A small friction clutch inside a pinion limits the push of an arm's boom. A disc spring presses the stack together, and a nut sets it. Between spring and friction lining goes this part, which must keep a slipping pinion from turning the nut.
- Shaft: 6 mm (5.97 as made), with one flat 2.5 mm from its axis.
- Lining: 18 mm outside, 6.1 mm bore, 1 mm thick. It needs even pressure over its whole face.
- Disc spring: bears on this part with its rim, 12.5 mm across, at 170 N.
- The stack lies in a recess of 18.6 mm bore, which turns against this part in a slip.
- Friction torque from the lining: about 0.4 N m.
- It must follow the lining as that wears.
- Dry, indoors; 10 a year.

The ring has two jobs: to spread the spring's force, and to pass the lining's drag into the shaft. It is turned from 303 stainless to 18 mm, the lining's own size, which leaves 0.3 mm all round in the recess.

The spring presses at 12.5 mm, so the ring overhangs it by 2.75 mm. At 2.6 mm thick it is nearly as deep as that overhang, which keeps it flat enough to load the lining out to its edge.

The bore is milled with a flat 2.53 mm from the axis, against 2.5 on the shaft. The ring slides freely along the shaft as the lining wears, but can't turn on it. The drag of 0.4 N m acts near the flat's edge, 1.63 mm off its middle, with about 245 N, and the flat carries it over the full 2.6 mm. Small 0.2 mm chamfers keep the rims from cutting the lining.

The model, in CadQuery:

```python
"""Feed ring. Slides on the shaft's flat, so that a slipping pinion can't turn the nut"""

import cadquery as cq

FEED_CLUTCH = dict(shaft=6, d=18, ring=2.6)  # 2 faces x 0.35 x 170 N x 6.5 mm = 0.78 N m, or 65 N at the rack


def with_flat(d, play, height):
    """The bore for a shaft whose flat is 0.5 deep."""
    flat = d / 2 - 0.5 + play / 2
    return (
        cq.Workplane("XY")
        .circle((d + play) / 2)
        .extrude(height)
        .intersect(
            cq.Workplane("XY", origin=(-d, 0, 0))
            .box(d + flat, 2 * d, height, centered=(False, True, False))
        )
    )


ring = (
    cq.Workplane("XY")
    .circle(FEED_CLUTCH["d"] / 2)
    .extrude(FEED_CLUTCH["ring"])
    .edges("%CIRCLE")
    .chamfer(0.2)
    .cut(with_flat(FEED_CLUTCH["shaft"], 0.06, FEED_CLUTCH["ring"]))
)

result = ring
```
